The earthed body of a coaxial vacuum feedthrough: BNC jack in front, weld end behind. Distances run from the jack's mouth.
- Jack: barrel 9.60 to 9.70 mm for the first 11 mm, with a slip fit for the flange behind it; mouth bore 8.31 to 8.46; contact bore 8.10 to 8.15, squeezing the plug's slotted contact; reference face 8.31 to 8.51 deep.
- Two opposed studs, 1.95 across and 0.85 long, centred at 4.25, spanning 11. Each is pulled towards the mouth with 90 N.
- A seal sleeve, 8.15 across for 3 mm with a 0.35 wall, stands on a shoulder at 9.5 and is brazed in. Behind it narrows to 7.5.
- Through the front passes a 2.2 live socket in an alumina tube, 2.4 by 3.7. Keep near 50 ohms.
- Flange bore 9.60 to 9.65, welded at the rear rim, at least 12 mm from the braze.
- The customer's wire contact begins at 30.7; stop short of it.
- Ultra-high vacuum, 450 °C bakes. 2,000 a year.

Low-carbon 304L welds cleanly to a stainless flange and bears the bake. Every surface but the stud seats is round, so I turn it from bar, with bores that open towards both ends.

The front follows the jack: 8.4 mm mouth, a short cone from 6.2 to 6.8, 8.12 contact bore and a face at 8.35. Behind that face a 6 mm throat gives about 47 ohms round the ceramic tube, and its back forms the sleeve's shoulder at 9.5.

The braze land is 8.2 mm, a gap of 0.025 a side. It leaves 0.7 of wall, twice the sleeve's, so the sleeve yields to the steel. A cone then opens to 8.6, which leaves a 0.5 weld lip and 0.55 of air round the sleeve. At 26.3 mm long, the weld is 13.8 mm from the braze. Outside, I turn the first 11 mm to 9.60 to 9.70 for the jack and the rest to 9.6 h9, 9.564 to 9.600, so that it slips into the flange.

The studs sit in milled 2 mm blind seats, 0.15 deep. The 0.45 of wall left there needs a pull test.

The part in build123d (millimetres):

```python
"""Shell."""

from math import radians, tan
from build123d import *

SHELL_D, SHELL_L = 9.6, 26.3  # outside 9.6 +0.1 for 11 from the mouth, 9.6 h9 behind it
MOUTH_D = 8.4
STUD_AT = 4.25
CONE_AT, CONTACT_AT, CONTACT_D = 6.2, 6.8, 8.12  # squeezes the plug's outer contact
REFERENCE_AT = 8.35  # the plug stops on this face
THROAT_D, SLEEVE_AT = 6, 9.5  # the sleeve stands on this shoulder; the ceramic touches the shell nowhere
LAND_BORE = 8.2  # leaves twice the wall of the skirt that is brazed in it, so that the skirt follows the steel
LIP_BORE = 8.6  # leaves a weld lip of 0.5
SEAT_D, SEAT_DEPTH = 2, 0.15  # blind seats that locate the studs
TAPER_ANGLE = 30
SKIRT_L = 3  # the sleeve's wide end, brazed in the shell
NECK_ANGLE = 25
DRILL_POINT = 118
RAMP, TAPER, POINT = (0.5 / tan(radians(a)) for a in (NECK_ANGLE, TAPER_ANGLE, DRILL_POINT / 2))  # length per mm of diameter
SEAT_R = SHELL_D / 2 - SEAT_DEPTH
JACK_BORE = [(MOUTH_D, 0), (MOUTH_D, CONE_AT), (CONTACT_D, CONTACT_AT), (CONTACT_D, REFERENCE_AT)]
SEAL_BORE = [(LAND_BORE, SLEEVE_AT), (LAND_BORE, SLEEVE_AT + SKIRT_L),
             (LIP_BORE, SLEEVE_AT + SKIRT_L + (LIP_BORE - LAND_BORE) * TAPER), (LIP_BORE, SHELL_L)]


def half_section(*points):
    """The face to revolve about z, from (diameter, z) corners."""
    with BuildSketch(Plane.XZ) as section:
        Polygon(*[(d / 2, z) for d, z in points], align=None)
    return section.sketch


with BuildPart() as shell:
    revolve(half_section((SHELL_D, 0), *JACK_BORE, (THROAT_D, REFERENCE_AT), (THROAT_D, SLEEVE_AT),
                         *SEAL_BORE, (SHELL_D, SHELL_L)))
    with BuildSketch(Plane.YZ.offset(SEAT_R)), Locations((0, STUD_AT)):
        Circle(SEAT_D / 2)
    seat = extrude(amount=SEAT_DEPTH, mode=Mode.PRIVATE)
    with PolarLocations(0, 2):
        add(seat, mode=Mode.SUBTRACT)

result = shell.part
```
